Full-length expansion cards in our server are fixed only at their rear bracket. Draw a support for their far ends, to hang on the fan wall; 3,000 a year.

Use the left fan's axis and the wall's rear face as datum. The wall is 1 mm thick, with 3.2 mm holes at ±64 mm across and ±48 mm up, for 2.9 x 9.5 thread-forming screws from the fan side. The seven cards stand upright, 1.6 mm thick and 20.32 mm apart, the first 53 mm left of the axis. Their ends lie 17 to 19 mm behind the wall and their top edges 52 mm above the axis. The plate under the motherboard begins 26 mm behind the wall.

The 120 mm fan blows straight through this place, at up to 40 °C, and its air must get past. In a 10 g shock a 1 kg card leans on the support with about 50 N. Use a flame-retardant material.

Seven grooves on one plate suit a moulding, here in flame-retardant ABS. A two-plate mould is enough, because grooves and posts both draw along the chassis.

The plate is 2 mm thick and stands on four posts, 13 mm behind the wall, so the fan's air can spread before it. Six windows of 13 x 84 mm between the card lines let that air through.

Each groove is a pair of ribs, 84 mm tall and 8 mm deep. They begin 15 mm behind the wall and end at 23 mm, so a card enters by 4 to 6 mm and never touches the bottom. The gap is 2.2 mm at the root and 2.5 mm at the mouth, thanks to the draft. That does not lead the card in, for it comes down from above, where square ends would leave it as little as 0.3 mm on each side. So the inner corners of the ribs' top ends have chamfers 0.8 mm wide and 3 mm tall, which open each groove to 3.8 mm there and give the card at least 1.1 mm on each side.

With 50 N acting 5.5 mm from its root, a rib 1.6 mm thick sees 50 x 5.5 / 36 = 8 MPa.

The posts are 6 mm thick at the plate, with 2.4 mm bores as deep as the posts are long.

CAD program (CadQuery, mm):

```python
"""Card guide. Seven grooves for the far ends of full-length cards, on four posts.

x runs to the rear, y to the left, z up. The fan wall's rear face is at x = 251, the left fan's axis at y = 130, z = 82.
"""

import cadquery as cq

TI = 1
SIDES = (1, -1)
FAN_WALL = 250
FAN_Y = (130, 2)
FAN_Z = 82
GUIDE_X = 264
DATUM_Y = 187.1
SLOT_Y = [DATUM_Y + 3.05 - 20.32 * i for i in range(7)]
CARD_Y = [y - 7.15 for y in SLOT_Y]


def front(x):
    return cq.Workplane("YZ", origin=(x, 0, 0))


posts = [(FAN_Y[0] + s * 64, FAN_Z + dz) for s in SIDES for dz in (-48, 48)]  # thread-forming

plate = front(GUIDE_X).center(FAN_Y[0] - 2, FAN_Z).rect(144, 108).extrude(2).edges("|X").fillet(3)
windows = (
    front(GUIDE_X)
    .pushPoints([((a + b) / 2, FAN_Z) for a, b in zip(CARD_Y, CARD_Y[1:])])
    .rect(13, 84)
    .extrude(2)
    .edges("|X")
    .fillet(2)
)
rib = [(1.1, -42), (2.7, -42), (2.7, 42), (1.9, 42), (1.1, 39)]  # from the card's middle; chamfered to lead it in from above
ribs = front(GUIDE_X + 2)
for y in CARD_Y:
    for s in SIDES:
        ribs = ribs.polyline([(y + s * u, FAN_Z + v) for u, v in rib][::s]).close()
ribs = ribs.extrude(8, taper=1)
pillars = (
    cq.Workplane("ZY", origin=(GUIDE_X, 0, 0))
    .pushPoints([(z, y) for y, z in posts])
    .circle(3)
    .extrude(GUIDE_X - FAN_WALL - TI, taper=1)
)
bores = front(FAN_WALL + TI).pushPoints(posts).circle(1.2).extrude(GUIDE_X - FAN_WALL - TI, taper=0.5)

guide = plate.cut(windows).union(ribs).union(pillars).cut(bores)

result = guide
```
